Toy drone, landing gear: the core of a small free-running wheel, between a foam tyre and a wire axle. 600,000 a year.

Distances are from the wheel's middle plane, outward positive.
- Tyre: EVA foam, bore 8.6 mm, 6 mm wide, 18 mm outside. It must not creep off.
- Axle: steel wire 1.2 mm thick, straight from +3.9 to −2.6, where it begins to bend away with a radius of 2.4 mm. The bend is the wheel's inner stop.
- Outer stop: a cap 4.4 mm across, its inner face at +0.7. It should lie mostly inside the wheel.
- The wheel turns freely by hand, with no oil, also after dust and grass.
- Landing load up to 9 N across the axle.

The tyre has to be glued on, and glue holds well on ABS, so the hub is moulded in that.

The rim is 8.56 mm across and 5 mm wide, just under the tyre's bore and inside its width, so only foam touches the floor. A 1 mm web joins it to a boss of 4.4 mm. The web's outer face lies at +0.45, which leaves the cap 0.25 mm of play and lets it sit 1.8 mm deep in the rim.

The bore is 1.45 mm on a 1.2 mm wire, loose enough to turn dry and with some dirt in it. It runs straight for about 3 mm, so the wheel wobbles a little but does not bind.

Inward, the boss reaches −3.7, past the rim, and its mouth opens to 2.4 mm. There it rides up to the wire's bend and stops, so no washer is needed.

Both sides are open pockets, so the mould parts in the web and needs no slides.

The model, in OpenSCAD:

```openscad
// Wheel hub.

$fn = 96;

WALL = 1;
LEAD_IN = 0.3;
WHEEL_HUB_D = 8.6;
WHEEL_HUB_W = 5;
// the inner boss stops on the leg's bend
WHEEL_BOSS_D = 4.4;
WHEEL_BOSS_L = 3.7;
WHEEL_MOUTH_D = 2.4;
WIRE_D = 1.2;
WHEEL_PLAY = 0.25;
AXLE_OUT = 3.9;
CAP_L = 4;
CAP_FLOOR = 0.8;
CAP_Z = AXLE_OUT + CAP_FLOOR - CAP_L;  // the cap's inner face, from the wheel's middle

// +z is the outer side, where the cap lies sunk.
module wheel_hub() {
    bore = (WIRE_D + WHEEL_PLAY) / 2;
    boss = WHEEL_BOSS_D / 2;
    rim = WHEEL_HUB_D / 2 - 0.02;
    half = WHEEL_HUB_W / 2;
    web = CAP_Z - WHEEL_PLAY;

    rotate_extrude()
        polygon([
            [bore, -half],
            [WHEEL_MOUTH_D / 2, -WHEEL_BOSS_L],
            [boss, -WHEEL_BOSS_L],
            [boss + 0.05, web - WALL],
            [rim - WALL - 0.05, web - WALL],
            [rim - WALL, -half],
            [rim - LEAD_IN, -half],
            [rim, LEAD_IN - half],
            [rim, half - LEAD_IN],
            [rim - LEAD_IN, half],
            [rim - WALL, half],
            [rim - WALL - 0.05, web],
            [bore + 0.2, web],
            [bore, web - 0.2]
        ]);
}

wheel_hub();
```
